In a greased servo train, this double gear runs on a 1.5 mm steel pin that stands in a fixed tower 6.8 mm across and 6.5 high, the tower rising from the deck that is the datum. An acetal pinion (10 teeth, module 0.3, shift +0.5) drives it from 9.0 mm away at heights 1.6 to 4.5, above a wheel whose top is at 1.6; it drives a glass-filled nylon wheel (35 teeth, module 0.4, shift -0.35) on that same neighbouring axis at heights 9.6 to 12.6, and a fixed boss limits it at 12.7. Between heights 4.6 and 9.6 it must stay within 5.3 mm of its own axis; it turns at 860 rpm, passes 56.6 mN m when the output is blocked, and 200,000 are needed yearly.

The drive arrives beside the tower, but the pin starts on top of it. The gear is therefore a bell: a 50-tooth wheel round its mouth, a 1 mm wall over the tower with about 0.25 mm clearance, and a 10-tooth pinion above.

The pinion carries 56.6 / 2.0 = 28 N on a 3 mm face. That is a lot for unfilled acetal at module 0.4, so the material is PBT-GF30, which also differs from both mating gears. Glass-filled grades mind notches, so the wheel's roots are full rounds that run into the flanks.

The hub extends down inside the bell and gives a bore 6 mm long, enough to resist tilting; its lower end runs on the tower. A 0.4 mm dish under the wheel takes a ring of gates, which keeps weld lines out of the pinion. The pinion's upper end is chamfered to help the next wheel into mesh.

The model, in CadQuery:

```python
"""Second gear. z = 0 is the wheel's underside, 2.2 mm above the deck; GEAR_1_Z to GEAR_3_Z count from the case's base, 22.4 mm below the deck."""

import math
import cadquery as cq

DRAFT = 0.6
INSIDE_R = 0.4
PIN_PLAY = 0.03  # on the diameter, a gear on its pin
FACE_GAP = 0.6  # between wheels that overlap; end play and tilt take 0.4 of it at most
GAP = 0.2
SMALL_LEAD_IN = 0.15
GATE_WELL_DEPTH = 0.4
ROOT_RISE, FULL_ROOT_RISE = 0.25, 0.6  # in modules, from a root's floor to the end of its round; the full one runs into the flanks without a corner


class Stage:
    def __init__(self, module, pinion, wheel, shift, face, backlash, thinning, wheel_root_rise=ROOT_RISE):
        self.module = module
        self.pinion = pinion
        self.wheel = wheel
        self.shift = shift
        self.face = face
        self.backlash = backlash  # in modules: thinning comes off the pinion's teeth, the rest off the wheel's
        self.thinning = thinning
        self.wheel_root_rise = wheel_root_rise


STAGE_1 = Stage(0.3, 11, 49, 0.4, 1.2, 0.18, 0)  # the mesh before this gear's; only its face width is used here
STAGE_2 = Stage(0.3, 10, 50, 0.5, 1.8, 0.15, -0.05, FULL_ROOT_RISE)  # the acetal pinion takes thickness from the glass-filled wheel
STAGE_3 = Stage(0.4, 10, 35, 0.35, 3.0, 0.08, 0)
STAGE_4 = Stage(0.5, 12, 33, 0.3, 4.4, 0.08, 0.08)
PRESSURE_ANGLE = 20
TOOTH_CHAMFER = 0.25  # on the end of each pinion that slides into mesh
PIN_D = 1.5
PIN_RUN_D = PIN_D + PIN_PLAY
PIN_BOSS_R = 1.7
GEAR_1_Z = 22.8
GEAR_2_Z = GEAR_1_Z + STAGE_1.face + FACE_GAP
GEAR_3_Z = GEAR_2_Z + STAGE_2.face + FACE_GAP
GEAR_3_H = STAGE_4.face + FACE_GAP + STAGE_3.face
GEAR_2_H = GEAR_3_Z + GEAR_3_H - GEAR_2_Z
GEAR_2_HUB_R, GEAR_2_HUB_H, GEAR_2_BORE_Z = 2.7, GEAR_2_H - STAGE_3.face - FACE_GAP, 4.4
BELL_R, BELL_T, BELL_H = 4.65, 1.0, 5.7
GEAR_RIM = 1.1  # under the teeth's roots
GEAR_2_DISH_EDGE_R = 0.3


def polar(radius, angle):
    return radius * math.cos(angle), radius * math.sin(angle)


def revolved(*points):
    """A solid turned about the z axis from (radius, z) points."""
    return cq.Workplane("XZ").polyline(points).close().revolve(360, (0, 0), (0, 1))


def drafted(radius, start, end, end_r=0):
    """A disc from z = start to z = end that narrows on its way; end_r rounds the edge of its far end."""
    end_radius = radius - abs(end - start) * math.tan(math.radians(DRAFT))
    disc = revolved((0, start), (radius, start), (end_radius, end), (0, end))
    if end_r:
        disc = disc.edges(">Z" if end > start else "<Z").fillet(end_r)
    return disc


def bore(diameter, start, end, lead_in):
    """A through bore from z = start to z = end, chamfered at both mouths."""
    radius = diameter / 2
    return revolved(
        (0, start),
        (radius + lead_in, start),
        (radius, start + lead_in),
        (radius, end - lead_in),
        (radius + lead_in, end),
        (0, end),
    )


def root_radius(module, count, shift):
    return module * (count / 2 - 1.25 + shift)


def tip_radius(module, count, shift):
    return module * (count / 2 + 1 + shift)


def spur_outline(z, module, count, shift, thinning, phase, root_rise=ROOT_RISE):
    """Involute teeth with round roots, drawn at height z. phase 0 puts a tooth on +x, 0.5 a gap."""
    pressure = math.radians(PRESSURE_ANGLE)
    base = module * count / 2 * math.cos(pressure)
    tip = tip_radius(module, count, shift)
    root = root_radius(module, count, shift)
    foot = max(base, root + root_rise * module)

    def half_angle(radius):
        roll = math.acos(base / radius)
        at_pitch = (math.pi / 2 + 2 * shift * math.tan(pressure) - thinning) / count
        return at_pitch + math.tan(pressure) - pressure - math.tan(roll) + roll

    pitch = 2 * math.pi / count
    flank = (foot + tip) / 2
    outline = cq.Workplane("XY", origin=(0, 0, z)).moveTo(*polar(foot, phase * pitch - half_angle(foot)))
    for k in range(count):
        middle = (k + phase) * pitch
        outline = (
            outline
            .threePointArc(polar(flank, middle - half_angle(flank)), polar(tip, middle - half_angle(tip)))
            .lineTo(*polar(tip, middle + half_angle(tip)))
            .threePointArc(polar(flank, middle + half_angle(flank)), polar(foot, middle + half_angle(foot)))
            .threePointArc(polar(root, middle + pitch / 2), polar(foot, middle + pitch - half_angle(foot)))
        )
    return outline.close()


def pinion_teeth(stage, start, end):
    """The stage's pinion from z = start to its chamfered end."""
    tip = tip_radius(stage.module, stage.pinion, stage.shift)
    teeth = spur_outline(start, stage.module, stage.pinion, stage.shift, stage.thinning, 0).extrude(end - start)
    return teeth.cut(revolved((tip - TOOTH_CHAMFER, end), (tip + GAP, end), (tip + GAP, end - TOOTH_CHAMFER - GAP)))


def wheel_outline(stage):
    return spur_outline(0, stage.module, stage.wheel, -stage.shift, stage.backlash - stage.thinning, 0.5, stage.wheel_root_rise)


def rim_radius(stage):
    return root_radius(stage.module, stage.wheel, -stage.shift) - GEAR_RIM


gear = wheel_outline(STAGE_2).extrude(STAGE_2.face)
# The bell sits over the motor tower
gear = gear.union(drafted(BELL_R, 0, BELL_H, end_r=2 * INSIDE_R))
gear = gear.edges(cq.selectors.NearestToPointSelector((0, 0, STAGE_2.face))).fillet(INSIDE_R)
gear = gear.cut(drafted(BELL_R - BELL_T, 0, BELL_H - BELL_T, end_r=INSIDE_R))
# A tall hub lengthens the bore; its collar runs on the tower
gear = gear.union(drafted(PIN_BOSS_R, BELL_H - BELL_T, GEAR_2_BORE_Z))
gear = gear.union(drafted(GEAR_2_HUB_R, BELL_H, GEAR_2_HUB_H))
gear = gear.union(pinion_teeth(STAGE_3, GEAR_2_HUB_H, GEAR_2_H))
gear = gear.cut(bore(PIN_RUN_D, GEAR_2_BORE_Z, GEAR_2_H, SMALL_LEAD_IN))
# The dish underneath holds a ring of gates, which keeps the weld lines out of the pinion
gear = gear.cut(drafted(rim_radius(STAGE_2), 0, GATE_WELL_DEPTH, end_r=GEAR_2_DISH_EDGE_R))

result = gear
```
